Behind each front corner light of a robot sits a wedge-shaped LED board, and this piece holds it up from the floor plate. Take the midpoint between two M4 threads in that plate, 48 mm apart, as the datum. The back of the board's centre lies 22 mm ahead and 79 mm up. The board leans back 8° to follow the lens, and in its own plane it slants 14°, one way on the right of the robot and the other way on the left. It is held at two points, 30 mm each side of its centre, on 8 mm press-in standoffs with a 4.2 mm shank. The load is only the board's weight in a driving vehicle; 2,000 are needed a year, and one part number for both sides is wanted.

The weight is trifling, so 2 mm DC01 sheet with one bend does the job, laser-cut and zinc-plated. The foot is 36 mm long and lies behind the leg, where a key reaches its two screws from above. The leg leans back by the same 8° as the board, so all standoffs can be alike.

Right and left boards differ only in the direction of their slant. The leg therefore carries two pairs of 4.2 mm holes, turned 14° one way and 14° the other, which form a flat X. Each side uses its own pair. At either end the two holes are 14.5 mm apart, far enough for separate standoffs.

A width of 74 mm leaves nearly 6 mm of metal outside the holes. The leg ends 15 mm above the board's centre.

CAD program (build123d, mm):

```python
"""Light bracket."""

import math
from functools import cache
from build123d import *

def tan(angle):
    return math.tan(math.radians(angle))


def sin(angle):
    return math.sin(math.radians(angle))


def cos(angle):
    return math.cos(math.radians(angle))


X, Y, Z = Vector(1, 0, 0), Vector(0, 1, 0), Vector(0, 0, 1)
UNDER = (Align.CENTER, Align.CENTER, Align.MAX)
CLEARANCE = 22
FLOOR_T = 4
FLOOR_Z = CLEARANCE + FLOOR_T
SHEET = 2
STANDOFF_H = 8
STANDOFF_HOLE = 4.2
LED_BOARD_SCREWS = [(-30, 0), (30, 0)]
LED_Z = 105
LED_LEAN = 8
LED_SLANT = 14
LED_BRACKET_W, LED_FOOT, LED_FOOT_SCREWS = 74, 36, [(-27, -24), (-27, 24)]
CLEAR_HOLE = {3: 3.4, 4: 4.5, 5: 5.5, 6: 6.6, 8: 9, 10: 11, 16: 17.5}


def at(x, y, z, up=Z, across=None):
    """A place whose z points up, and whose x points across."""
    return Location(Plane((x, y, z), x_dir=across or (Y if abs(Vector(up).X) > 0.9 else X), z_dir=up))


def bores(places, diameter, depth):
    """Flat-ended bores in the part at hand, down from each place."""
    with Locations(*places):
        Cylinder(diameter / 2, depth, align=UNDER, mode=Mode.SUBTRACT)


def bent_section(middle, thickness):
    """The section (x, z) of a sheet that is bent along its middle line, with an inside radius of one thickness."""
    with BuildSketch(Plane.XZ, mode=Mode.PRIVATE) as section:
        with BuildLine():
            FilletPolyline(*middle, radius=1.5 * thickness)
        trace(line_width=thickness)
    return section.sketch


LED_RISE = (LED_Z - FLOOR_Z - (STANDOFF_H - SHEET) * sin(LED_LEAN)) / cos(LED_LEAN)
LED_FACE = Rot(Y=-LED_LEAN) * at(0, 0, LED_RISE, up=X)  # on the bracket's leg, which leans as the lens does
LED_KNEE = -SHEET / 2 * (1 / cos(LED_LEAN) + tan(LED_LEAN))
LED_BRACKET = [(-LED_FOOT, SHEET / 2), (LED_KNEE, SHEET / 2), (LED_KNEE - (LED_RISE + 15) * sin(LED_LEAN), SHEET / 2 + (LED_RISE + 15) * cos(LED_LEAN))]
LED_SEATS = [LED_FACE * Rot(Z=turn) for turn in (LED_SLANT, 180 - LED_SLANT)]
LED_STANDOFFS = [seat * Pos(x, y) for seat in LED_SEATS for x, y in LED_BOARD_SCREWS]


@cache
def make_light_bracket():
    """It has a pair of holes for the right board's standoffs, and a pair for the left one's.
    The origin lies on top of the floor plate, 27 ahead of the midpoint between the two threads; x points ahead, to the lens, and z up."""
    with BuildPart() as bracket:
        extrude(bent_section(LED_BRACKET, SHEET), amount=LED_BRACKET_W / 2, both=True)
        bores([(x, y, SHEET) for x, y in LED_FOOT_SCREWS], CLEAR_HOLE[4], SHEET)
        bores(LED_STANDOFFS, STANDOFF_HOLE, SHEET)
    return bracket.part


result = make_light_bracket()
```
